The door seal of a −80 °C freezer presses on a plastic frame round the cabinet's mouth, and this line carries condensing propane at 13 bar behind that frame so that the seal never freezes to it. Measured from the cabinet's centre line, the back face of the frame's band and the underside of the cabinet's floor, the mouth is 520 mm wide and 1,210 mm high with its lower edge 98 mm up, the band is 52 mm wide all round it, and the seal's four bulbs press 4, 18.5, 33 and 47.5 mm out from the mouth. The supply and return tubes, of 6.2 mm bore, open to the left 88 mm below the floor, at 82 mm right and 144 mm back and at 117 mm right and 110 mm back; the line reaches them through floor slots of 62 × 14 mm, from 32 to 94 and 67 to 129 mm right, and is foamed in beyond repair in 2,000 cabinets a year.

Heat is wanted along the whole seat, and a leak in the foam could never be mended. So the loop is one length of copper tube, about 4.2 m, shaped on a CNC bender, with both joints below the floor.

The tube is 6 mm outside with a 0.7 mm wall and slides into the 6.2 mm bores. At 13 bar the wall sees 1.3 × 4.6 / 1.4 = 4.3 MPa. It touches the back of the band 16 mm out from the mouth, near the inner bulbs, because the seat is coldest towards the chamber. All bends have a 12 mm radius, twice the diameter.

Both ends turn back from the sill 35 mm apart, drop through the floor and finish in 50 mm feet pointing right. The first foot reaches from 40 to 90 mm right and would run into the second leg at 75 mm, so the legs stand 34 mm apart in depth. Each leg and foot together are 53 mm long and pass through the 62 mm slot.

CAD program (CadQuery, mm):

```python
"""Frame loop. z = 0 is the room's floor, 440 mm below the underside of the cabinet's floor."""

import cadquery as cq

Z0 = 440
Z1 = 1846
ZC = (Z0 + Z1) / 2
MOUTH_W = 520
MOUTH_H = 1210
JOINT_Z = 352
FOOT = 50
LOOP_ENDS = [(40, 144), (75, 110)]
LOOP_OUT = 16
LOOP_X, LOOP_LOW, LOOP_HIGH = MOUTH_W / 2 + LOOP_OUT, ZC - MOUTH_H / 2 - LOOP_OUT, ZC + MOUTH_H / 2 + LOOP_OUT


def drop(x, y, z):
    """Down through the floor, and a foot to the right."""
    return [(x, y, z), (x, y, JOINT_Z), (x + FOOT, y, JOINT_Z)]


FRAME_LOOP = 6, 0.7, 12, [*drop(*LOOP_ENDS[0], LOOP_LOW)[::-1], *[(x, 3, z) for x, z in ((LOOP_ENDS[0][0], LOOP_LOW), (-LOOP_X, LOOP_LOW), (-LOOP_X, LOOP_HIGH), (LOOP_X, LOOP_HIGH), (LOOP_X, LOOP_LOW), (LOOP_ENDS[1][0], LOOP_LOW))],
                          *drop(*LOOP_ENDS[1], LOOP_LOW)]


def pipe(d, wall, radius, corners):
    """A tube along square corners, each bent to the radius."""
    points = [cq.Vector(*c) for c in corners]
    edges = []
    start = points[0]
    for before, corner, after in zip(points, points[1:], points[2:]):
        along = (corner - before).normalized()
        bend_start = corner - along * radius
        bend_end = corner + (after - corner).normalized() * radius
        edges.append(cq.Edge.makeLine(start, bend_start))
        edges.append(cq.Edge.makeTangentArc(bend_start, along, bend_end))
        start = bend_end
    edges.append(cq.Edge.makeLine(start, points[-1]))
    path = cq.Wire.assembleEdges(edges)

    return (
        cq.Workplane(cq.Plane(origin=points[0], normal=points[1] - points[0]))
        .circle(d / 2)
        .circle(d / 2 - wall)
        .sweep(path)
    )


result = pipe(*FRAME_LOOP)
```
